- A crew hangs heavy powder vessels on a drone by hand. This part brings the vessel's ear over its screw, and keeps that screw from crushing the hollow arm beneath.
- Datum: the arm's top face, z = 0, on the screw's axis.
- Arm: square tube with a 16 mm hole in its top wall. The inner face of its lower wall is at z = -18.5 and has a 6.6 mm hole.
- Ear: lies on z = 0. Its underside has a 90 degree countersink, 12.4 mm wide, that leads to an M6 thread.
- Screw: M6, from below, tightened to about 5 kN.
- The part stays in the arm when the vessel is off.
- Rain and powder dust. 240 a year.

The part does two jobs on one axis, so it is a turned piece: a thick sleeve with a cone on top, parted off from 6061 bar.

The sleeve is 15.8 mm in diameter, which leaves 0.2 mm for adhesive in the 16 mm hole. It stands on the lower wall and ends level with the arm's top, 18.5 mm higher. The screw's 5 kN presses with 66 MPa on the 75 mm² of flat ring that touches the ear, and with 31 MPa in the sleeve below; the tube's side walls carry little of it.

The cone starts at 12 mm diameter and rises 2.2 mm at 45 degrees, to match the countersink. Being 0.4 mm smaller than the seat, it centres the ear within 0.2 mm and still lets it lie down flat. The weight rests on the flat ring outside the cone, not on the cone.

The bore is 6.6 mm, clearance for M6.

The model, in build123d:

```python
"""Bearer bush."""

import math
from functools import cache
from build123d import *

SIDES = (1, -1)
CLEAR = {3: 3.4, 4: 4.5, 5: 5.5, 6: 6.6}  # clearance holes, ISO 273 medium
PITCH = {3: 0.5, 4: 0.7, 5: 0.8, 6: 1}
HEADS = {"ISO4762": {3: (5.5, 3, 2.5), 4: (7, 4, 3), 5: (8.5, 5, 4), 6: (10, 6, 5)}, "TAPPING": {3: (5.7, 2.4, 2)},
         "ISO7380": {3: (5.7, 1.65, 2), 4: (7.6, 2.2, 2.5), 5: (9.5, 2.75, 3), 6: (10.5, 3.3, 4)}}  # diameter, height, key
CLAMP_H = 28
PIN_L = 45
PIN_THREAD = (5, 9.5)
PLATE_T = 4
DECK = CLAMP_H + PLATE_T
BUTTON_THREAD = 16
ISOLATOR_H = 26
ISOLATOR_SCREW = 30
ENGINE_Z = DECK + ISOLATOR_H + PLATE_T
ENGINE_BOLT = 30  # four M6 on a 60 mm square
HUB_SEAT = (201, 210)
HUB_DRAW = 0.5
HUB_NUT = (12, 17, 4.5)
HUB_NUT_PITCH = 1
PROP_Z = 215
MUFFLER_X = 67
EXHAUST_Y = 36
MUFFLER_SCREW = 17
HORN_R = 15
STUD_H = 5.4
IGNITION_SCREW = 20
PROP_CIRCLE = 32
PROP_BOLTS = 6
NECK_D = 64
NECK_PITCH = 3
NECK_THREAD = 32
CAP_H = 36
CAP_TOP = 10
CAP_RELIEF = 6
PUMP_SCREW = 20
COCK_SCREW = 15
COCK_SQUARE = (-16, -10)
RELAY_SCREW = 30
LEG_D = 25
BAR_Z = 490
THIN_WALL = 1.5
CROSS_W = 20
CROSS_Z = 285
TRAY_W = 15
TRAY_Y = 62.5
TRAY_Z = BAR_Z - (LEG_D + TRAY_W) / 2
TRAY_UNDER = TRAY_Z - TRAY_W / 2
BEACON_SCREW = 16
SMA_D = 6.35
SMA_PITCH = 25.4 / 36
SWITCH_SCREW = 15
ALTIMETER_SCREW = 25
CAMERA_SCREW = 16.5
VESSEL_BOLT = 157
OUTLET_Z = 436
BUSH_D = {4: 8, 6: 15.8}
CONE_D, CONE_H, CONE_SEAT = 12, 2.2, 12.4  # the bearers' bushes end in cones, which centre the ears over their bolts
VESSEL_EAR = 12
BEARER_TOP = CROSS_Z + 1.5 * CROSS_W
LANCE_D = 16
LANCE_TIP = -1008
LANCE_Y = 67
LANCE_Z = 385
LANCE_THREAD = 18
LANCE_PITCH = 1.5
PINCH_Z = -14
LANCE_CLAMP_Y = (-11, 12)
SLIT = 6
SPINDLE_THREAD = 22
HEAD_HALF = 18
TEE_HALF = 12
GAUGE_DROP = 8
GAUGE_STEM = (10, 6)
VALVE_X = -60
VALVE_L = 70
VALVE_SCREW = 18
NIPPLE_D = 18
NIPPLE_PITCH = 1.5
NIPPLE_L = 10
VALVE_FLANGE, VALVE_EAR = (18, 22), 22
LANCE_L = VALVE_X - VALVE_L / 2 + LANCE_THREAD - 2 - LANCE_TIP


def sin(degrees):
    return math.sin(math.radians(degrees))


def cos(degrees):
    return math.cos(math.radians(degrees))


def rod(d, start, end):
    run = Vector(end) - Vector(start)
    return Solid.make_cylinder(d / 2, run.length, Plane(start, z_dir=run))


def post(d, z0, z1, x=0, y=0):
    return rod(d, (x, y, z0), (x, y, z1))


def span(size, middle=0):
    return middle - size / 2, middle + size / 2


def square(x, y):
    return [(a * x, b * y) for a in SIDES for b in SIDES]


def circle(radius, count, first=0):
    return [(radius * cos(first + 360 * k / count), radius * sin(first + 360 * k / count)) for k in range(count)]


def tapped(d, ends, pitch=None, male=False):
    return [{"male": male, "d": d, "pitch": pitch or PITCH[d], "from": tuple(a), "to": tuple(b)} for a, b in ends]


def upright(places, z0, z1):
    return [((x, y, z0), (x, y, z1)) for x, y in places]


PROP_HOLES = circle(PROP_CIRCLE / 2, PROP_BOLTS, 30)
EXHAUST_THREADS = [((MUFFLER_X, EXHAUST_Y, z), (MUFFLER_X, EXHAUST_Y - 12, z)) for z in span(2 * MUFFLER_SCREW)]
HUB_THREADS = upright(PROP_HOLES, PROP_Z, HUB_SEAT[0])
RELAY_SCREWS = [(0, s * RELAY_SCREW) for s in SIDES]
GNSS_SCREWS = [(0, -30), (0, 30)]
THREADS = {
    "Hinge pin": tapped(PIN_THREAD[0], upright([(0, 0)], -PIN_L, -PIN_L - PIN_THREAD[1]), male=True),
    "Lower crankcase": tapped(6, upright(square(ENGINE_BOLT, ENGINE_BOLT), ENGINE_Z, ENGINE_Z + 12)),
    "Cylinder": tapped(5, EXHAUST_THREADS),
    "Crankshaft": tapped(HUB_NUT[0], upright([(0, 0)], HUB_SEAT[1] - HUB_DRAW, HUB_SEAT[1] + HUB_NUT[2]), HUB_NUT_PITCH, male=True),
    "Drive hub": tapped(5, HUB_THREADS),
    "Hub nut": tapped(HUB_NUT[0], upright([(0, 0)], 0, HUB_NUT[2]), HUB_NUT_PITCH),
    "Throttle": tapped(3, upright([(0, HORN_R)], 0, STUD_H + 3)),
    "Servo horn": tapped(3, upright([(0, HORN_R)], STUD_H, -3)),
    "Ignition box": tapped(4, upright([(s * IGNITION_SCREW, 0) for s in SIDES], 0, 9)),
    "Isolator": [t for zs in ((0, 8), (ISOLATOR_H, ISOLATOR_H - 8)) for t in tapped(5, upright([(0, s * ISOLATOR_SCREW) for s in SIDES], *zs))],
    "Fuel pump": tapped(4, upright([(s * PUMP_SCREW, 0) for s in SIDES], 0, 9)),
    "Fuel cock": tapped(4, upright([(0, s * COCK_SCREW) for s in SIDES], 0, 9)),
    "Fuel spindle": tapped(3, upright([(0, 0)], COCK_SQUARE[0], COCK_SQUARE[0] + 8)),
    "Starter relay": tapped(3, upright(RELAY_SCREWS, 0, -8)),
    "Pack plug": tapped(BUTTON_THREAD, upright([(0, 0)], 0, -10), 1, male=True),
    "Fuel barb": tapped(5, upright([(0, 0)], 0, -5), male=True),
    "Fuel elbow": tapped(10, upright([(0, 0)], 0, -5), 1, male=True),
    "Filler neck": tapped(NECK_D, upright([(0, 0)], 0, 4 - NECK_THREAD), NECK_PITCH, male=True),
    "Filler cap": tapped(NECK_D, upright([(0, 0)], -CAP_H, -CAP_TOP - CAP_RELIEF), NECK_PITCH),
    "Link screw": tapped(3, upright([(0, 0)], 0, -6), male=True),
    "Lever screw": tapped(3, upright([(0, 0)], 0, -6), male=True),
    "Shell screw": tapped(4, upright([(0, 0)], 0, -8), male=True),
    "Strap nut": tapped(5, upright([(0, 0)], -2.2, 2)),
    "Vessel": tapped(6, upright([(s * VESSEL_BOLT, 0) for s in SIDES], (CONE_SEAT - 6) / 2, VESSEL_EAR)),
    "Cap vent": tapped(5, upright([(0, 0)], 0, -CAP_TOP), male=True),
    "Satellite receiver": tapped(4, upright(GNSS_SCREWS, 0, 10)),
    "Arming button": tapped(BUTTON_THREAD, upright([(0, 0)], 0, -20), 1, male=True),
    "Button nut": tapped(BUTTON_THREAD, upright([(0, 0)], 0, 4), 1),
    "Plug nut": tapped(BUTTON_THREAD, upright([(0, 0)], 0, 4), 1),
    "Radio aerial": tapped(SMA_D, upright([(0, 0)], 0, -10), SMA_PITCH, male=True),
    "Aerial nut": tapped(SMA_D, upright([(0, 0)], 0, 2), SMA_PITCH),
    "Beacon": tapped(4, [((0, y, 0), (10, y, 0)) for y in span(2 * BEACON_SCREW)]),
    "Master switch": tapped(4, upright([(0, s * SWITCH_SCREW) for s in SIDES], 0, -12)),
    "Altimeter": tapped(4, upright([(s * ALTIMETER_SCREW, 0) for s in SIDES], 0, -12)),
    "Camera": tapped(3, upright([(0, s * CAMERA_SCREW) for s in SIDES], 0, -8)),
    "Valve actuator": tapped(4, upright([(s * VALVE_SCREW, TRAY_Y - LANCE_Y) for s in SIDES], TRAY_UNDER - LANCE_Z, TRAY_UNDER - LANCE_Z - 12))
    + tapped(4, upright([(0, s * VALVE_EAR) for s in SIDES], VALVE_FLANGE[1], VALVE_FLANGE[1] + 10)),
    "Valve body": tapped(LANCE_D, [((-VALVE_L / 2, 0, 0), (LANCE_THREAD - 2 - VALVE_L / 2, 0, 0))], LANCE_PITCH)
    + tapped(NIPPLE_D, [[(-VALVE_X, s * (TEE_HALF + y), 0) for y in (0, NIPPLE_L)] for s in SIDES], NIPPLE_PITCH, male=True),
    "Vessel head": tapped(NIPPLE_D, [[(0, -HEAD_HALF - y, OUTLET_Z - BEARER_TOP) for y in (0, NIPPLE_L)]], NIPPLE_PITCH, male=True)
    + tapped(GAUGE_STEM[0], [[(0, HEAD_HALF - y, OUTLET_Z - BEARER_TOP - GAUGE_DROP) for y in (0, GAUGE_STEM[1])]], 1),
    "Vessel gauge": tapped(GAUGE_STEM[0], [[(0, HEAD_HALF - y, -GAUGE_DROP) for y in (0, GAUGE_STEM[1])]], 1, male=True),
    "Hose union": tapped(NIPPLE_D, upright([(0, 0)], 0, NIPPLE_L), NIPPLE_PITCH),
    "Lance": tapped(LANCE_D, [((LANCE_L - LANCE_THREAD, 0, 0), (LANCE_L, 0, 0))], LANCE_PITCH, male=True),
    "Lance clamp": tapped(5, [((0, SLIT / 2, PINCH_Z), (0, LANCE_CLAMP_Y[1], PINCH_Z))]),
    "Clamp spindle": tapped(5, upright([(0, 0)], -4, -SPINDLE_THREAD), male=True),
}


@cache
def make_bearer_bush():
    bore, r, h = CLEAR[6] / 2, BUSH_D[6] / 2, CROSS_W - THIN_WALL
    with BuildPart() as bush:
        with BuildSketch(Plane.XZ):
            Polygon((bore, -h), (r, -h), (r, 0), (CONE_D / 2, 0), (CONE_D / 2 - CONE_H, CONE_H), (bore, CONE_H), align=None)
        revolve()
    return bush.part


@cache
def make_standard(name):
    """A screw or dowel by its name."""
    norm, size = name.split()
    d, length = map(float, size.lstrip("M").split("x"))
    with BuildPart() as part:
        if norm == "ISO2338":
            add(post(d, 0, length))
            chamfer(part.edges().filter_by(GeomType.CIRCLE), d / 10)
        else:
            head, height, key = HEADS[norm][d]
            crown = 0.45 * head if norm == "ISO4762" else 0.3 * head
            rim = 0.9 * height if norm == "ISO4762" else 0.3 * height
            with BuildSketch(Plane.XZ):
                Polygon((0, -length), (0.4 * d, -length), (d / 2, 0.1 * d - length), (d / 2, 0), (head / 2, 0), (head / 2, rim), (crown, height), (0, height), align=None)
            revolve()
            with BuildSketch(Plane.XY.offset(height)):
                RegularPolygon(key / 2, 6, major_radius=False)
            extrude(amount=-0.55 * height, mode=Mode.SUBTRACT)
    return part.part


AL6061, AL7075, AL5052 = "aluminium 6061-T6", "aluminium 7075-T6", "aluminium 5052-H32"
GREY, DARK, BRIGHT, BLACK, RED = "#7f8f95 anodised aluminium", "#3a4246 anodised aluminium", "aluminium", "black plastic", "#c0211b"
GEAR = "#6c7a80 paint"
MADE = {
    (AL5052, DARK): ["Upper plate"],
    (AL5052, BRIGHT): ["Tank strap", "Receiver bridge"],
    (AL5052, "#a9b9bf anodised aluminium"): ["Battery lid"],
    (AL5052, GEAR): ["Battery box", "Beacon bracket", "Aerial tab", "Vessel guide"],
    (AL6061, DARK): ["Lower plate", "Root clamp base", "Root clamp cap", "Tip clamp base", "Tip clamp cap", "Leg hanger", "Hanger cap", "Mount plate", "Engine plate", "Controller plate"],
    (AL6061, GREY): ["Inner tube", "Side tube", "Outer tube", "Strut", "Strut eye", "Lance clamp", "Fuel manifold", "Bearer bush", "Rail bush"],
    (AL6061, GEAR): ["Leg frame", "Skid", "Side rail", "Crossbar", "Brace left", "Brace right", "Vessel bearer", "Lance rail", "Tray rail", "Tray front", "Tray rear"],
    (AL7075, GREY): ["Hinge sleeve", "Hinge spigot", "Lance", "Clamp spindle"],
    (AL7075, BRIGHT): ["Hub washer"],
    ("ASA", f"{RED} plastic"): ["Shell"],
    ("PA12", f"{RED} plastic"): ["Arm collar", "Filler well"],
    ("PA12", BLACK): ["Antenna mast", "Controller case", "Hub box", "Hub lid"],
    ("HDPE", "white plastic"): ["Fuel tank"],
    ("acetal (POM)", "#434c51 plastic"): ["Filler cap", "Throttle link"],
    ("rubber NBR", "black rubber"): ["Cap gasket", "Well seal"],
    ("rubber EPDM", "#666f73 rubber"): ["Skid sleeve"],
    ("foam", "black rubber"): ["Battery spacer", "Battery pad", "Damping pad", "Tank pad", "Rain seal"],  # closed-cell nitrile foam, which bears petrol
    ("FR4", "green plastic"): ["Controller board", "Hub board"],
}
SAME_SHAPE = {f"{place} clamp {half}": f"clamp_{half}" for place in ("Root", "Tip") for half in ("base", "cap")}
STANDARD = {
    "ISO2338 4x8": ["Root dowel", "Tip dowel"],
    "TAPPING 3x8": ["Controller board screw", "Hub board screw"],
    "ISO7380 M3x6": ["Servo screw", "Battery lid screw", "Camera screw"],
    "ISO7380 M3x8": ["Relay screw"],
    "ISO7380 M4x8": ["Keeper screw", "Bridge screw", "Receiver screw"],
    "ISO7380 M4x10": ["Latch screw", "Ignition screw", "Pump screw", "Valve screw", "Well screw"],
    "ISO7380 M4x12": ["Beacon screw"],
    "ISO7380 M4x25": ["Rail screw"],
    "ISO7380 M4x30": ["Hub lid screw"],
    "ISO7380 M4x6": ["Spigot screw"],
    "ISO7380 M6x16": ["Hanger screw"],
    "ISO4762 M3x8": ["Controller case screw"],
    "ISO4762 M5x10": ["Strap bolt"],
    "ISO4762 M5x12": ["Isolator foot screw", "Isolator head screw"],
    "ISO4762 M5x16": ["Root screw", "Tip screw"],
    "ISO4762 M5x20": ["Strut screw", "Pinch screw"],
    "ISO4762 M5x30": ["Hanger cap screw"],
    "ISO4762 M5x40": ["Propeller bolt"],
    "ISO4762 M5x45": ["Root bolt", "Tip bolt"],
    "ISO4762 M5x70": ["Muffler screw"],
    "ISO4762 M6x16": ["Engine bolt"],
    "ISO4762 M6x30": ["Vessel bolt"],
    "ISO7040 M5": ["Hinge nut"],
}
UNITS = {  # bought units: their parts with finish and grams
    "two-stroke two-cylinder boxer petrol motor 122 cc 13 hp with electric starter and choke servo": {
        "Lower crankcase": ("#8d9698 paint", 310), "Upper crankcase": ("#8d9698 paint", 300), "Main bearing": ("steel", 30), "Shaft seal": ("black rubber", 6),
        "Crankshaft": ("steel", 430), "Drive hub": (BRIGHT, 60), "Hub nut": ("steel", 5), "Hall sensor": (BLACK, 4), "Cylinder": (BRIGHT, 350), "Spark plug": ("chrome", 24),
        "Connecting rod": ("steel", 40), "Piston": (BRIGHT, 68), "Reed block": (BLACK, 25), "Carburettor": (BRIGHT, 100), "Throttle": ("brass", 12),
        "Choke": ("zinc steel", 8), "Choke servo": ("#a5aeb1 paint", 22), "Air filter": ("chrome", 90), "Starter gears": (BRIGHT, 190), "Starter motor": ("black paint", 260)},
    "balanced carbon propeller 29 x 10, clockwise, 8000 rpm": {"Propeller CW": ("#4f585a paint", 240)},
    "balanced carbon propeller 29 x 10, anticlockwise, 8000 rpm": {"Propeller CCW": ("#4f585a paint", 240)},
    "side-outlet muffler for 122 cc twin": {"Muffler": (BRIGHT, 112)},
    "twin CDI ignition 6 to 8.4 V 7 W": {"Ignition box": ("#a5aeb1 paint", 140)},
    "standard servo 7.4 V 2 A 2 N m": {"Servo": (BLACK, 62), "Servo horn": (BRIGHT, 4)},
    "wire-rope isolator 80 x 26, 300 N in tension": {"Isolator": (BRIGHT, 62)},
    "adjustable over-centre toggle latch 180 kg with safety catch": {"Latch base": ("stainless steel", 24), "Latch lever": ("stainless steel", 45)},
    "hardened shoulder screw 6 x 45 with M5 thread": {"Hinge pin": ("zinc steel", 14)},
    "sintered bronze friction washer 6.2 x 24 x 2": {"Friction washer": ("brass", 6)},
    "nest of five disc springs 18 x 6.2 x 0.8, 4.7 high when free": {"Disc springs": ("blackened steel", 6)},
    "ground steel spacer bush 6 x 12 x 13": {"Thrust bush": ("zinc steel", 8)},
    "Micro-Fit 3.0 socket and plug, 6 ways": {"Harness plug": (BLACK, 3)},
    "Micro-Fit 3.0 socket and plug, 4 ways": {"Lead plug": (BLACK, 2)},
    "Micro-Fit 3.0 socket and plug, 2 ways": {"Probe plug": (BLACK, 1)},
    "keeper for toggle latch": {"Latch keeper": ("stainless steel", 8)},
    "ribbed rubber tube plug 45 with two slit holes": {"Arm plug": ("black rubber", 12)},
    "domed rubber tube plug 22": {"Skid plug": ("#4c5558 rubber", 6)},
    "split rubber grommet 16 x 6.5": {"Harness grommet": ("black rubber", 1)},
    "split rubber grommet 16 x 13.5": {"Tube grommet": ("black rubber", 1)},
    "split flanged rubber cable bush 8 x 4": {"Coax bush": ("black rubber", 1), "Beacon bush": ("black rubber", 1)},
    "split flanged FKM cable bush 22 x 18": {"Lead bush": ("black rubber", 1)},
    "edge clip with cable tie, for 3 to 6 mm plate": {"Edge clip": (BLACK, 1)},
    "self-adhesive cable clip 16 x 28": {"Lead clip": ("#8fa3a8 plastic", 1)},
    "flanged button screw M3x6": {"Link screw": ("stainless steel", 0.6), "Lever screw": ("stainless steel", 0.6)},
    "flanged button screw M4x8": {"Shell screw": ("stainless steel", 1.4)},
    "CLINCH M3": {"Lid nut": ("zinc steel", 0.3)},
    "self-clinching nut M5": {"Strap nut": ("zinc steel", 1)},
    "rubber tank bush 24 x 18": {"Tank bush": ("black rubber", 2)},
    "spin-weld HDPE filler neck M64x3": {"Filler neck": (BLACK, 40)},
    "tank vent valve M5": {"Cap vent": (BLACK, 1)},
    "hose barb M5 with sealing ring, for 3 mm hose": {"Fuel barb": ("brass", 3)},
    "swivel elbow hose barb M10x1 with sealing ring": {"Fuel elbow": ("brass", 18)},
    "petrol feed pump with regulator and anti-siphon valve 7.4 V 5 W": {"Fuel pump": (BLACK, 130)},
    "tank fitting with level sensor 7.4 V": {"Fuel pickup": (BRIGHT, 55)},
    "push-in tank drain with screw cap": {"Sump drain": (BRIGHT, 15)},
    "quarter-turn panel fuel cock with detents, for 5 mm hose": {"Fuel cock": (BRIGHT, 45), "Fuel spindle": ("stainless steel", 22), "Fuel lever": (f"{RED} plastic", 3)},
    "formed in-tank fuel hose 5 x 8 with weighted strainer": {"Pickup hose": ("black rubber", 30)},
    "flight controller with IMU, barometer, two supplies and two CAN ports 7.4 V 4 W": {"Flight controller": ("#30343a plastic", 90)},
    "control and video radio 7.4 V 5 W": {"Radio": ("#5b6570 plastic", 60)},
    "868 MHz emergency-stop receiver with relay and inner antenna 7.4 V 0.5 W": {"Stop receiver": ("#5b6570 plastic", 40)},
    "potted six-way solid-state starter relay with CAN and current limit, 60 A": {"Starter relay": (BLACK, 190)},
    "dual-antenna GNSS receiver with compass 7.4 V 2 W": {"Satellite receiver": ("#6d868d plastic", 120)},
    "sealed push button 16 mm 2 A": {"Arming button": ("stainless steel", 22), "Button cap": (BLACK, 1)},
    "panel nut M16x1": {"Button nut": ("stainless steel", 3), "Plug nut": ("stainless steel", 3)},
    "helical GNSS antenna": {"Heading antenna": ("#a9bcc2 plastic", 20)},
    "2.4 GHz whip aerial with bulkhead base": {"Radio aerial": ("#d5dcde plastic", 12)},
    "SMA panel nut": {"Aerial nut": ("brass", 0.4)},
    "LED status beacon 7.4 V 3 W": {"Beacon": ("#b9c6ca plastic", 30)},
    "sealed two-pole master switch off-stop-run 2 A": {"Master switch": ("#77858a plastic", 40)},
    "radar altimeter 7.4 V 2 W": {"Altimeter": (BLACK, 110)},
    "forward camera 7.4 V 2 W": {"Camera": (BLACK, 55)},
    "sealed lithium battery pack 7.4 V 14 Ah with protection and thermistor": {"Battery": ("#27425f plastic", 540)},
    "sealed lithium starter battery pack 14.8 V 4 Ah 100 A with protection and thermistor": {"Starter battery": ("#5f2727 plastic", 440)},
    "sealed keyed two-pole bulkhead plug M16x1 60 A": {"Pack plug": (BLACK, 14)},
    "certified dry-powder pressure vessel 16 L 14 bar with cock, gauge, charging valve and burst disc": {
        "Vessel": (f"{RED} paint", 3950), "Vessel head": ("brass", 520), "Vessel cock": ("chrome", 40), "Vessel gauge": ("chrome", 15)},
    "swivel hose union M18x1.5 with O-ring, barbed tail and swaged ferrule": {"Hose union": ("brass", 40)},
    "powder hose 13 x 19, 150 long": {"Short hose": ("black rubber", 35)},
    "powder hose 13 x 19, 285 long": {"Long hose": ("black rubber", 65)},
    "ball valve DN10 PN40 with tee": {"Valve body": ("brass", 340), "Valve ball": ("chrome", 25)},
    "quarter-turn actuator with gear motor and spring return 7.4 V 6 W": {"Valve actuator": (BLACK, 150), "Actuator output": ("steel", 18)},
}
PIECES = {
    **{name: {"folder": SAME_SHAPE.get(name, name.lower().replace(" ", "_")), "material": material, "finish": finish} for (material, finish), names in MADE.items() for name in names},
    **{name: {"bought": size, "finish": "stainless steel"} for size, names in STANDARD.items() for name in names},
    **{name: {"bought": unit, "finish": finish, "grams": grams} for unit, parts in UNITS.items() for name, (finish, grams) in parts.items()},
}
for name, piece in PIECES.items():
    if name in THREADS:
        piece["threads"] = THREADS[name]
    if "bought" in piece and piece["finish"].endswith("rubber"):
        piece["material"] = "rubber NBR"
PIECES["Filler neck"]["material"] = "HDPE"
PIECES["Propeller CW"]["material"] = PIECES["Propeller CCW"]["material"] = "carbon fibre"
PIECES["Shaft seal"]["material"] = PIECES["Lead bush"]["material"] = "rubber FKM"

result = make_bearer_bush() if make_bearer_bush else make_standard(PIECES['Bearer bush']['bought'])
```
